Behind the motor of a robot joint, this housing carries the shaft's rear bearing and encloses the driver board. Rearward from its front face: the motor housing offers a 41 mm bore, four M2 threads (45 mm circle, from 15°) and a 2.5 mm dowel (46 mm, 260°); a 10 × 15 × 4 mm bearing at 1.0 to 5.0 mm must slide under a wave washer fitted to 0.5 mm; a 12 × 3.2 mm motor plug stands 13.7 mm out at 90° up to 4.9; a 21 mm magnet ring turns from 6.5; the 46 mm board rests at 9.9 on four M2 screws (39 mm; 35, 145, 215, 325°) and two dowels (38 mm; 135, 315°), with 13 × 5.2 mm sockets under it at 0 and 180°; the cover seats at 10.5 with four M2 screws (44 mm; 60, 120, 230, 300°). Yearly need is 1,500, at most 60 mm across.

The bearing must line up with one in the motor housing, so the 40.98 mm spigot and the 15.01 mm bearing seat are cut in one chucking. The seat's 0.01 mm of play lets the ring slide under its washer. Material is 6061-T6 bar, turned, milled from the rear and anodised. The spigot and the seat are masked for that: a 0.01 mm coat grows by half its thickness on each side, which would use up the seat's play.

A web 1.4 mm thick carries an 18 mm boss for the bearing. A slot of 12.3 × 3.5 mm guides the motor's plug with 0.15 mm a side, so its pins meet the board's strip.

The room is 49.2 mm across in a 52 mm case, which leaves a 1.4 mm wall. Lugs 4.8 mm wide reach in from it to carry board and cover at their own heights. The socket windows, 13.4 mm wide, are open to the rear, so the board goes in with its sockets already soldered. Three shallow marks are cut in the outside.

The part in FreeCAD (millimetres):

```python
"""Driver housing, built about z, which points to the rear, with its front face at z = 0.

A name that ends in _S is a station: millimetres behind the face of the joint's output flange.
Less DRIVER_S, it is the brief's distance from the front face.
"""

import math
import FreeCAD as App
import Part
from FreeCAD import Vector

CASE_D = 52
DRIVER_S = 42.7
COVER_S = 54.3
RIM_S = 55.5
COVER_GAP = 0.2  # open seam ahead of the cover, which seats on the lugs inside
SEAM, BREAK, LEAD = 0.15, 0.2, 0.3  # chamfers: at a seam, on a plain edge, as a lead-in
PILOT_D, PILOT_PLAY, PILOT_L = 41, 0.02, 1.5
PRESS = 0.02
CLOSE_PLAY = 0.01
END_PLAY = 0.5  # spare depth of the hole under a board dowel
HOUSING_SCREWS = (45, 4, 15)
HOUSING_DOWEL = (46, 1, 260)
BOARD_SCREWS, BOARD_DOWELS = (39, (35, 145, 215, 325)), (38, (135, 315))
COVER_SCREWS = (44, (60, 120, 230, 300))  # one stands 10 degrees off, so that board and cover seat one way only
PITCH = {1.6: 0.35, 2: 0.4, 2.5: 0.45, 3: 0.5}
CLEAR = {1.6: 1.8, 2: 2.2, 2.5: 2.7, 3: 3.2}
CASE_SCREW = (2, 6)
DOWEL_D = 2.5
DOWEL_PLAY = 0.1
BOARD_DOWEL_DEEP = 3
CAP_GAP = 0.1
MOTOR_BEARING = (10, 15, 4)
REAR_BEARING_S = 43.7
REAR_SEAT_D = MOTOR_BEARING[1] + CLOSE_PLAY
BEARING_LIP_D = 13.2
BEARING_BOSS_D = 18
COIL_ROOM_D = 39
WASHER_FITTED = 0.5
WINDOW_W, WINDOW_S, WINDOW_BEVEL = 13.4, 47.2, 1
MARKS_S, MARK_W, MARK_DEEP = (45.7, 47.6, 49.5), 0.4, 0.3
WEB_S, FLOOR_S, BOSS_END_S, LUG_S = 43.6, 45, 48.8, 53.2
CAVITY_D, COVER_PILOT_D, MAGNET_ROOM_D, LUG_W, CORNER_R = 49.2, 49.4, 33, 4.8, 2.1
BOARD_T = 1.6
BOARD_S = 52.6
SOCKET_L = 10
SOCKET_ANGLES = (0, 180)
MOTOR_PLUG, MOTOR_PLUG_Y, MOTOR_PLUG_PLAY = (12, 3.2, 5.1), 13.7, 0.15
WASHER_S = REAR_BEARING_S + MOTOR_BEARING[2]
DRIVER_L = COVER_S - COVER_GAP - DRIVER_S
BOARD_DOWEL_HOLE_L = BOARD_DOWEL_DEEP + END_PLAY
BEVEL_L, BEVEL_X = WINDOW_W - 4.2, CASE_D / 2 + BREAK
ORIGIN, Z = Vector(0, 0, 0), Vector(0, 0, 1)


def polar(r, angle, z=0):
    return Vector(r * math.cos(math.radians(angle)), r * math.sin(math.radians(angle)), z)


def angles(pattern):
    """The angles of an even or an uneven hole circle."""
    if len(pattern) == 2:
        return list(pattern[1])
    return [pattern[2] + 360 * k / pattern[1] for k in range(pattern[1])]


def holes_at(pattern, diameter, depth, z):
    """Cylinders that go down from z, toward the front."""
    return [Part.makeCylinder(diameter / 2, depth, polar(pattern[0] / 2, a, z - depth)) for a in angles(pattern)]


def thread_depth(screw, grip):
    """Full thread for a screw that first passes through grip: 1.5 pitches past its tip."""
    return round(screw[1] - grip + 1.5 * PITCH[screw[0]] + 0.05, 1)


def drill_depth(thread, depth):
    return depth + 2 * PITCH[thread]


def tapped(pattern, thread, depth, z):
    """Blind threads, and the tap drill's holes beyond them, toward the front."""
    return (holes_at(pattern, thread, depth, z)
            + holes_at(pattern, thread - PITCH[thread], drill_depth(thread, depth), z))


def outline(corners, origin=0):
    """Points of a turned section from its corners (diameter, station, chamfer), measured from origin."""
    plain = [Vector(c[0] / 2, 0, c[1] - origin) for c in corners]
    points = []
    for k, (corner, p) in enumerate(zip(corners, plain)):
        ends = (plain[k - 1], plain[(k + 1) % len(plain)])
        points += [p + (q - p).normalize() * corner[2] for q in ends] if len(corner) > 2 else [p]
    return points


def section(points):
    """The half section that is revolved about z."""
    return Part.Face(Part.makePolygon(points + points[:1]))


def slot(length, width):
    """A slot along x about the origin, with length between the centres of its ends."""
    a, r = length / 2, width / 2
    curves = [
        Part.LineSegment(Vector(-a, -r, 0), Vector(a, -r, 0)),
        Part.Arc(Vector(a, -r, 0), Vector(a + r, 0, 0), Vector(a, r, 0)),
        Part.LineSegment(Vector(a, r, 0), Vector(-a, r, 0)),
        Part.Arc(Vector(-a, r, 0), Vector(-a - r, 0, 0), Vector(-a, -r, 0)),
    ]
    return Part.Face(Part.Wire([c.toShape() for c in curves]))


def scalloped(diameter, lugs, radius):
    """A circle less lugs (pattern, width) that reach in from its wall, with the corners rounded."""
    # drawn smaller by radius all round, then grown by it, which rounds the corners
    circle = Part.Face(Part.Wire(Part.makeCircle(diameter / 2 - radius)))
    cutters = []
    for pattern, width in lugs:
        lug = slot(2 * width, width + 2 * radius).translated(Vector(pattern[0] / 2 + width, 0, 0))
        cutters += [lug.rotated(ORIGIN, Z, a) for a in angles(pattern)]
    return circle.cut(cutters).Faces[0].makeOffset2D(radius)


DRIVER_HOUSING_SECTION = outline([
    (COIL_ROOM_D, DRIVER_S - PILOT_L), (PILOT_D - PILOT_PLAY, DRIVER_S - PILOT_L, LEAD), (PILOT_D - PILOT_PLAY, DRIVER_S), (CASE_D, DRIVER_S, SEAM),
    (CASE_D, DRIVER_S + DRIVER_L, CAP_GAP),
    (COVER_PILOT_D, DRIVER_S + DRIVER_L, LEAD), (COVER_PILOT_D, LUG_S), (MAGNET_ROOM_D, LUG_S), (MAGNET_ROOM_D, BOSS_END_S),
    (BEARING_LIP_D, BOSS_END_S), (BEARING_LIP_D, WASHER_S + WASHER_FITTED), (REAR_SEAT_D, WASHER_S + WASHER_FITTED), (REAR_SEAT_D, WEB_S, LEAD),
    (COIL_ROOM_D, WEB_S)], DRIVER_S)
BOARD_THREAD_L = thread_depth(CASE_SCREW, BOARD_T)
COVER_THREAD_L = thread_depth(CASE_SCREW, RIM_S - LUG_S)


def housing_rooms():
    """The driver housing's room: outline and floor station, round the board and ahead of it."""
    return [(scalloped(CAVITY_D, [(COVER_SCREWS, LUG_W)], CORNER_R), BOARD_S),
            (scalloped(CAVITY_D, [(COVER_SCREWS, LUG_W), (BOARD_SCREWS, LUG_W), (BOARD_DOWELS, LUG_W)], CORNER_R), FLOOR_S)]


def plug_slot():
    """Guides the motor's plug through the rear bearing wall."""
    width = MOTOR_PLUG[1] + 2 * MOTOR_PLUG_PLAY
    return slot(MOTOR_PLUG[0] + 2 * MOTOR_PLUG_PLAY - width, width).translated(Vector(0, MOTOR_PLUG_Y, 0))


def window_bevel(z):
    """A slot with 45 degree walls that narrows from z toward the front."""
    wide, deep = WINDOW_BEVEL + BREAK, WINDOW_BEVEL + CAP_GAP
    narrow = wide - deep
    y = BEVEL_L / 2
    middle = section([
        Vector(BEVEL_X - wide, -y, z), Vector(BEVEL_X + wide, -y, z),
        Vector(BEVEL_X + narrow, -y, z - deep), Vector(BEVEL_X - narrow, -y, z - deep),
    ]).extrude(Vector(0, BEVEL_L, 0))
    end = Part.makeCone(narrow, wide, deep, Vector(BEVEL_X, y, z - deep), Z, 180)
    return middle.fuse([end, end.rotated(Vector(BEVEL_X, 0, 0), Z, 180)]).removeSplitter()


window_z = WINDOW_S - DRIVER_S
housing = section(DRIVER_HOUSING_SECTION).revolve(ORIGIN, Z, 360)
for room, floor in housing_rooms():
    space = room.extrude(Vector(0, 0, DRIVER_L))
    space = space.cut(Part.makeCylinder(BEARING_BOSS_D / 2, 3 * DRIVER_L, Vector(0, 0, -DRIVER_L)))
    housing = housing.cut(space.translated(Vector(0, 0, floor - DRIVER_S)))

# socket windows
window = Part.makeBox(SOCKET_L, WINDOW_W, DRIVER_L, Vector(CASE_D / 2 - SOCKET_L / 2, -WINDOW_W / 2, window_z))
housing = housing.cut([window.rotated(ORIGIN, Z, a) for a in SOCKET_ANGLES])
# their lead-in for the plug
bevel = window_bevel(window_z)
housing = housing.cut([bevel.rotated(ORIGIN, Z, a) for a in SOCKET_ANGLES])

housing = housing.cut([
    Part.makeBox(CASE_D, 2 * MARK_DEEP, MARK_W,
                 Vector(-CASE_D / 2, -CASE_D / 2 - MARK_DEEP, s - DRIVER_S - MARK_W / 2))
    for s in MARKS_S])
housing = housing.cut(plug_slot().extrude(Vector(0, 0, FLOOR_S - DRIVER_S)))

housing = housing.cut(holes_at(HOUSING_SCREWS, CLEAR[CASE_SCREW[0]], 4 * DRIVER_L, 2 * DRIVER_L))
housing = housing.cut(holes_at(HOUSING_DOWEL, DOWEL_D + DOWEL_PLAY, 4 * DRIVER_L, 2 * DRIVER_L))
housing = housing.cut(tapped(BOARD_SCREWS, CASE_SCREW[0], BOARD_THREAD_L, BOARD_S - DRIVER_S))
housing = housing.cut(holes_at(BOARD_DOWELS, DOWEL_D - PRESS, BOARD_DOWEL_HOLE_L, BOARD_S - DRIVER_S))
housing = housing.cut(tapped(COVER_SCREWS, CASE_SCREW[0], COVER_THREAD_L, LUG_S - DRIVER_S))

result = housing.removeSplitter()
Part.show(result)
```
